A welding-wire spool turns on a fixed axle and is braked by a felt washer. Between that felt and its spring we need a part that spreads the spring's force and does not turn, so that the brake cannot unscrew the hand knob behind it.

From the axle's centreline:
- The axle is 50 mm across and tapers to 42 mm over the last 10 mm before its free end. With wide spools the part lies 5 to 6 mm from that end.
- A slot 8 mm wide, open at that end, reaches down to 15 mm from the centre, where it finishes in a full radius of 4 mm.
- The felt measures 50.5 by 63 mm.
- The wave spring runs from 54 to 62.6 mm diameter and presses with 48 to 72 N.
- The knob's cup is 63 mm inside, and the part moves up to 3 mm into it with wide spools.

Its length along the axle adds to the spring's squeeze, so keep it under 1.5 mm. Operators remove it by hand at spool changes, in a dusty shop. Yearly need: 1,500.

The torque is small: 72 N on felt at a friction of about 0.3 and a mean radius of 28 mm gives 0.6 N m. One tab in the axle's slot can hold that. At 20 mm from the centre it feels 30 N, so 1 mm of mild steel is plenty.

The plate is a flat ring, laser cut, with no bends. Its outside is 62 mm, which backs the felt and enters the knob's cup with 0.5 mm all round, as long as it is centred. The bore of 50.2 mm slides over the axle.

With wide spools an axle with a 10 mm taper does not centre it. The plate then lies on the taper, where the axle is at most 46.8 mm across, and the bore has 1.7 mm of play a side. The plate can sag by more than the cup's 0.5 mm and catch the knob's rim, which then clamps it in place of the spring. The axle's designer is therefore asked to shorten the taper from 10 to 5 mm. The plate's bore is drawn for that axle: it then always sits on the full 50 mm, with 0.1 mm a side, which leaves at least 0.4 mm in the cup. On an axle with the longer taper the plate can still catch.

The tab is 7.6 mm wide in the 8 mm slot and ends 16.5 mm from the centre. Its corners have a 2 mm radius, since square ones would foul the slot's round end. Tumbling takes off the burrs that would cut felt and fingers, and zinc plating keeps rust away.

The model, in build123d:

```python
"""Drag plate."""

import math
from collections import namedtuple
from build123d import *

AXLE_D = 50
KNOB_CUP = 63
DRAG_KEYWAY = (8, 15, 14)
DRAG_PLATE_T = 1
Thread = namedtuple("Thread", "pitch clear head key button")
METRIC = {3: Thread(0.5, 3.4, 5.5, 2.5, 5.7), 4: Thread(0.7, 4.5, 7, 3, 7.6), 5: Thread(0.8, 5.5, 8.5, 4, 9.5), 6: Thread(1, 6.6, 10, 5, 10.5),
          8: Thread(1.25, 9, 13, 6, 14), 10: Thread(1.5, 11, 16, 8, 17.5), 12: Thread(1.75, 13.5, 18, 10, 21)}
X, Y, Z = Vector(1, 0, 0), Vector(0, 1, 0), Vector(0, 0, 1)
CUT, HERE = Mode.SUBTRACT, Location()


def axis_at(point, way, x=None):
    """A place whose z points along way."""
    return Plane(point, x_dir=(Y if abs(Vector(way).X) > 0.9 else X) if x is None else x, z_dir=way).location


def polar(r, angle):
    return r * math.cos(math.radians(angle)), r * math.sin(math.radians(angle))


def spot(place, *point):
    return (place * Location(Vector(*point))).position


def aim(place, way):
    return spot(place, way) - place.position


Seat = namedtuple("Seat", "name points way d depth bore fit", defaults=(0, False))  # bore: the opening in its floor; fit: H7 with a lead-in
Groove = namedtuple("Groove", "name points way d depth inner")
Flat = namedtuple("Flat", "name points way d depth")  # a band d wide along the points
Cone = namedtuple("Cone", "name points way d depth")  # 30 degrees a side, to lead an O-ring into a bore
Drill = namedtuple("Drill", "name points way d depth reamed square", defaults=(0, False))  # reamed: so deep; square: with a flat floor
Tap = namedtuple("Tap", "name points way d depth through")
LEAD_IN = 0.5


def arcs(circles, inset=0):
    """The face inside arcs (x, y, radius) that tangents join, counter-clockwise; a negative radius is hollow."""
    circles = [(Vector(x, y), r - inset) for x, y, r in circles]
    outward = []
    for (a, ra), (b, rb) in zip(circles, circles[1:] + circles[:1]):
        outward.append(math.degrees(math.atan2((b - a).Y, (b - a).X) - math.acos((ra - rb) / (b - a).length)))
    with BuildSketch() as sketch:
        with BuildLine():
            for k, (centre, r) in enumerate(circles):
                start, end, (after, r_after) = outward[k - 1], outward[k], circles[(k + 1) % len(circles)]
                turn = (end - start) % 360 - 360 * (r < 0)
                if r:
                    ThreePointArc(*(centre + Vector(polar(r, start + turn * f)) for f in (0, 0.5, 1)))
                Line(centre + Vector(polar(r, end)), after + Vector(polar(r_after, end)))
        make_face()
    return sketch.sketch


def corners(points, inset=0):
    """The face inside corners (x, y, radius), counter-clockwise."""
    circles = []
    for k, (x, y, r) in enumerate(points):
        here = Vector(x, y)
        a, b = (here - Vector(points[k - 1][:2])).normalized(), (Vector(points[(k + 1) % len(points)][:2]) - here).normalized()
        side = math.copysign(1, a.cross(b).Z)
        r = side * max(r - side * inset, min(r, 4))
        centre = here + Z.cross(a + b) * ((r + inset) / (1 + a.dot(b)))
        circles.append((centre.X, centre.Y, r))
    return arcs(circles)


def oblong(x0, x1, y0, y1, r=0):
    return corners([(x0, y0, r), (x1, y0, r), (x1, y1, r), (x0, y1, r)])


def discs(d, *points):
    with BuildSketch() as sketch:
        with Locations(*(tuple(p)[:2] for p in points or [(0, 0)])):
            Circle(d / 2)
    return sketch.sketch


def pad(sketch, z0, z1, on=HERE, mode=Mode.ADD):
    """Extrudes a sketch from z0 to z1 of a place."""
    extrude(on * Pos(0, 0, z0) * sketch, amount=z1 - z0, dir=aim(on, Z), mode=mode)


def turned(profile, on=HERE, mode=Mode.ADD):
    """Revolves a profile of (diameter, z) about the z of a place."""
    with BuildSketch(Plane.XZ) as sketch:
        with BuildLine():
            Polyline(*((d / 2, z) for d, z in profile), close=True)
        make_face()
    revolve(on * sketch.sketch, Axis(on.position, aim(on, Z)), mode=mode)


def cutter(feature):
    """What a machined feature takes away."""
    with BuildPart() as tool:
        if isinstance(feature, Flat):
            place = axis_at(feature.points[0], feature.way)
            path = [spot(place.inverse(), p) for p in feature.points]
            with BuildSketch(Plane(place)):
                for a, b in zip(path, path[1:]):
                    with Locations(((a + b) / 2)):
                        SlotCenterToCenter((b - a).length, feature.d, rotation=math.degrees(math.atan2((b - a).Y, (b - a).X)))
            extrude(amount=feature.depth)
        elif isinstance(feature, Seat):
            mouth = [(feature.d, feature.depth - LEAD_IN), (feature.d + 2 * LEAD_IN, feature.depth)] if feature.fit else [(feature.d, feature.depth)]
            turned([(0, 0), (feature.d, 0), *mouth, (0, feature.depth)])
        elif isinstance(feature, Groove):
            turned([(feature.inner, 0), (feature.d, 0), (feature.d, feature.depth), (feature.inner, feature.depth)])
        elif isinstance(feature, Cone):
            turned([(0, -feature.depth), (feature.d, -feature.depth), (feature.d + 2 * feature.depth * math.tan(math.radians(30)), 0), (0, 0)])
        elif isinstance(feature, Tap) and not feature.through:
            core, floor = feature.d - METRIC[feature.d].pitch, -feature.depth - 2 * METRIC[feature.d].pitch
            turned([(0, floor), (core, floor), (core, -feature.depth), (feature.d, -feature.depth), (feature.d, 0), (0, 0)])
        else:
            pad(discs(feature.d), -feature.depth, 0)
    return tool.part.solids() if isinstance(feature, Flat) else [tool.part.solid().moved(axis_at(p, feature.way)) for p in feature.points]


def machine(*features):
    """Cuts faces and seats one by one, then all holes."""
    for feature in features:
        if not isinstance(feature, (Drill, Tap)):
            add(cutter(feature), mode=CUT)
    if holes := [tool for feature in features if isinstance(feature, (Drill, Tap)) for tool in cutter(feature)]:
        add(holes, mode=CUT)


def drag_plate_blank():
    width, floor, _ = DRAG_KEYWAY
    with BuildSketch() as blank:
        Circle((KNOB_CUP - 1) / 2)
        Circle(AXLE_D / 2 + 0.1, mode=CUT)
        add(oblong(floor + 1.5, AXLE_D / 2 + 4, 0.2 - width / 2, width / 2 - 0.2, 2))
    return blank.sketch


Sheet = namedtuple("Sheet", "blank thickness taps", defaults=((),))
DRAG_SHEET = Sheet(drag_plate_blank, DRAG_PLATE_T)
sheet = DRAG_SHEET

with BuildPart() as piece:
    extrude(sheet.blank(), sheet.thickness, dir=Z)
    machine(*sheet.taps)

result = piece.part
```
